A 100 N tug on a car charger's 17 mm charging cable must not reach the terminals, so the cable is held just inside the housing. It lies in a half-round saddle of 8.5 mm radius on a rib about 2 mm wide, whose top is level with two 7.4 mm bosses, 31 mm apart across the cable and cored for 3.5 mm screws; the part to be designed closes over it. Measured along the cable from the middle of the saddle, a gland's locknut begins 6.8 mm away. 20,000 a year, near mains wiring.

With friction of 0.3 on both sides of the jacket, a 100 N pull needs 100 / (2 × 0.3), about 170 N of squeeze. Two screws give that easily, provided the clamp bridges the cable without yielding. Glass-filled flame-retardant polyamide is stiff enough and insulates.

The clamp is an arched strap, 39 × 8 mm, with feet 3.5 mm thick and 4 mm screw holes. Its width stays clear of the locknut. The middle 4 mm of the arch keeps the cable's own 8.5 mm radius. At each edge the bore sits 1.4 mm lower and forms a tooth, which takes the cable from 17 to 15.6 mm. The teeth press on either side of the narrow saddle rib, so they put a slight wave in the jacket and hold by shape as well as friction.

The flat underside is the mould's parting, and the arch draws straight out.

CAD program (FreeCAD, mm):

```python
"""Cable clamp."""

import math

import FreeCAD as App
import Part
from FreeCAD import Vector

CABLE_D = 17
CABLE_GRIP_D = 15.6
CLAMP_SPAN = 31
CLAMP_W = 8
CLAMP_T = 3.5


def slot(r, z):
    x = CLAMP_SPAN / 2
    return Part.Wire([
        Part.LineSegment(Vector(-x, -r, z), Vector(x, -r, z)).toShape(),
        Part.Arc(Vector(x, -r, z), Vector(x + r, 0, z), Vector(x, r, z)).toShape(),
        Part.LineSegment(Vector(x, r, z), Vector(-x, r, z)).toShape(),
        Part.Arc(Vector(-x, r, z), Vector(-x - r, 0, z), Vector(-x, -r, z)).toShape(),
    ])


taper = CLAMP_T * math.tan(math.radians(1))
clamp = Part.makeLoft([slot(CLAMP_W / 2, 0), slot(CLAMP_W / 2 - taper, CLAMP_T)], True, True)

r_in = CABLE_GRIP_D / 2 - 1
r_out = r_in + CLAMP_T + 1
y_in = (CLAMP_W - 0.5) / 2
y_out = y_in - (CLAMP_T + 1) / math.tan(math.radians(82))
profile = Part.Face(Part.makePolygon([
    Vector(r_in, -y_in, 0),
    Vector(r_out, -y_out, 0),
    Vector(r_out, y_out, 0),
    Vector(r_in, y_in, 0),
    Vector(r_in, -y_in, 0),
]))
saddle = profile.revolve(Vector(0, 0, 0), Vector(0, -1, 0), 180)
clamp = clamp.fuse(saddle).removeSplitter()

clamp = clamp.cut(Part.makeCylinder(CABLE_D / 2, CLAMP_W / 2, Vector(0, -CLAMP_W / 4, 0), Vector(0, 1, 0)))
# a tooth at each side of the saddle bites the jacket
clamp = clamp.cut(Part.makeCylinder(CABLE_D / 2, 2 * CLAMP_W, Vector(0, -CLAMP_W, CABLE_GRIP_D - CABLE_D), Vector(0, 1, 0)))

for x in (-CLAMP_SPAN / 2, CLAMP_SPAN / 2):
    clamp = clamp.cut(Part.makeCylinder(2, CLAMP_T + 2, Vector(x, 0, -1)))

result = clamp.removeSplitter()
Part.show(result)
```
